- Seal between the lid and the rim of a drone's granule hopper, against rain and hose water.
- Datum: the outer edge of the rim, in plan. The rim measures 186 x 208 mm, with corners cut by 17 mm and rounded to 24 mm. Its flat is 10 mm wide.
- With the lid latched, 4.5 mm remain between the rim and the lid's flat ceiling. The moulded parts vary by some tenths, and the lid bows a little.
- One hand closes the lid: the seal may push back with 70 N at most.
- It stays on the lid when that opens.
- Fertiliser dust, sun, opened many times a day.
- 300 a year.

The gap varies and the closing force is limited, so the seal must be thick and soft. I take closed-cell foam 6 mm thick. In a 4.5 mm gap it is squeezed by a quarter, and still touches if the lid bows by a millimetre. Closed cells don't soak up water.

The ring is 6 mm wide and about 715 mm long, or 4,300 mm². A soft EPDM sponge gives 14 kPa at that squeeze, so the whole ring pushes with 60 N. The full 10 mm width would push with about 100 N.

It follows the rim's outline 1 mm inside the edge, which leaves 3 mm of flat on the inner side for misplacement. A steel-rule die cuts it in one stroke with no joint to leak. Adhesive tape of a grade for EPDM, laid on one face of the sheet before cutting, holds the ring to the lid's ceiling.

CAD program (CadQuery, mm):

```python
"""Lid gasket. The origin lies midway between the rim's long-axis ends, 129 mm from its front edge and 57 mm from its rear edge; z = 0 is one face of the foam."""

import math
import cadquery as cq

HOPPER_CORNER = 24
NECK = (-129, 57, 104, 17, 17)
GASKET_T, GASKET_W, GASKET_IN = 6, 6, 1  # soft EPDM sponge, 14 kPa at a quarter's squeeze


def both_sides(points):
    """The right half of an outline, and its mirror image."""
    return [*points, *[(u, -v) for u, v in reversed(points)]]


def hopper_section(front, back, half, front_cut, rear_cut, inset=0):
    """An eight-sided section with round corners, moved in by inset."""
    front, back, half, r = front + inset, back - inset, half - inset, HOPPER_CORNER - inset
    front_cut, rear_cut = (cut - inset * (2 - math.sqrt(2)) for cut in (front_cut, rear_cut))
    points = both_sides([(back, half - rear_cut), (back - rear_cut, half), (front + front_cut, half), (front, half - front_cut)])
    return cq.Sketch().polygon([*points, points[0]]).vertices().fillet(r).reset()


opening = cq.Workplane("XY").placeSketch(hopper_section(*NECK, inset=GASKET_IN + GASKET_W)).extrude(GASKET_T)
gasket = cq.Workplane("XY").placeSketch(hopper_section(*NECK, inset=GASKET_IN)).extrude(GASKET_T).cut(opening)

result = gasket
```
